Inside a robot's wrist, this part links a spur wheel to a mitre gear and passes 30 N m at peak, at 300 rpm in oil. From the floor of the mitre gear's 25 mm bore, that gear (with an 8 mm keyway, and a 9 mm hole through that floor) reaches to 22 mm, a shim to 23 mm, two taper roller bearings of 25 mm bore lie at 23 to 35 and 38 to 50 mm with a spacer between them, and the wheel follows with a 25 mm round bore to 52.5 mm and a hexagon, 21 mm across flats, to 61 mm. The whole row has to be clamped together from its two ends to preload the bearings, and 300 a year are wanted.

Since everything on it is clamped in a row, the shaft needs no shoulder. It is one ground diameter of 25.01 mm, turned from heat-treated 42CrMo4.

It is 60 mm long and ends 0.5 mm short of the stack on each side. An M8 screw in each end therefore pulls on the gears and bearings instead of bottoming on the shaft.

The mitre gear is driven by an 8 × 7 × 20 mm key. At 30 N m it carries 30/0.0125 = 2.4 kN on about 36 mm², or 67 MPa. A seat of the key's own length would stop 0.5 mm short of the shaft's end, and so thin a wall can bend or break off under the cutter. So the seat runs out through that end at its full 8 mm width, and the floor of the gear's bore keeps the key in. The wheel has only 8.5 mm of bore left for its drive, too short for such a key, so six flats are milled, 20.97 mm across. Their corners measure 24.2 mm and stay within the round bar. The plain journal next to them centres the wheel.

The model, in OpenSCAD:

```openscad
// Cross shaft. z runs from the mitre gear to the wheel; the floor of the mitre gear's bore is at z = 27.

$fn = 96;

EDGE = 0.5;
DRILL_POINT = 140;
BEARING_FIT = 0.01;
SLIDE = 0.03;
eps = 1;

// End screws, M8
SCREW = 8;
PITCH = 1.25;
CORE_DRILL = 6.8;
SCREW_DEPTH = 15;

// DIN 6885 A
KEY_SHAFT = 25;
KEY_WIDTH = 8;
KEY_DEPTH = 4;
KEY_LENGTH = 20;

BEARING_BORE = 25;
BEARING_WIDTH = 12;
CROSS_SEATS = [50, 65];
TRUNNION_Y = CROSS_SEATS[1] + BEARING_WIDTH;
CROSS_END = 88;
MITRE_WEB = [19, 27];
CROSS_KEYS = [38];
KEY_RUN_OUT = 6;  // the seat is cut so much further than the key's own length, out through the shaft's end at full width
HEX = 21;
HEX_START = TRUNNION_Y + 2.5;  // the cross wheel is centred on the journal and driven by a hexagon

SHAFT_D = BEARING_BORE + BEARING_FIT;
SHAFT_START = MITRE_WEB[1] + 0.5;
SHAFT_END = CROSS_END - 0.5;

// The turned piece, with its outer edges chamfered
module turned() {
    r = SHAFT_D / 2;
    rotate_extrude()
        polygon([
            [0, SHAFT_START],
            [r - EDGE, SHAFT_START],
            [r, SHAFT_START + EDGE],
            [r, SHAFT_END - EDGE],
            [r - EDGE, SHAFT_END],
            [0, SHAFT_END]
        ]);
}

// A tapped hole, down from the origin
module tapped(size, core, depth, pitch) {
    deep = depth + 2 * pitch + 0.5;
    tip = core / 2 / tan(DRILL_POINT / 2);
    rotate_extrude()
        polygon([
            [0, eps],
            [size / 2, eps],
            [size / 2, -depth],
            [core / 2, -depth],
            [core / 2, -deep],
            [0, -deep - tip]
        ]);
}

module end_screw() {
    tapped(SCREW, CORE_DRILL, SCREW_DEPTH, PITCH);
}

// A round-ended seat on the +x side, centred at z
module key_seat(length, z) {
    reach = (length - KEY_WIDTH) / 2;
    translate([KEY_SHAFT / 2 - KEY_DEPTH, 0, z])
        rotate([90, 0, 90])
            linear_extrude(KEY_DEPTH + eps)
                hull()
                    for (s = [-1, 1])
                        translate([0, s * reach])
                            circle(d = KEY_WIDTH);
}

// What is milled away round the hexagon
module drive_flats() {
    floor_z = HEX_START - 0.2;
    translate([0, 0, floor_z])
        linear_extrude(CROSS_END - floor_z + eps)
            difference() {
                circle(d = SHAFT_D + 4);
                circle(r = (HEX - SLIDE) / 2 / cos(30), $fn = 6);
            }
}

difference() {
    turned();

    for (z = CROSS_KEYS)
        key_seat(KEY_LENGTH + KEY_RUN_OUT, z - KEY_RUN_OUT / 2);

    translate([0, 0, SHAFT_START])
        rotate([180, 0, 0])
            end_screw();

    translate([0, 0, SHAFT_END])
        end_screw();

    drive_flats();
}
```
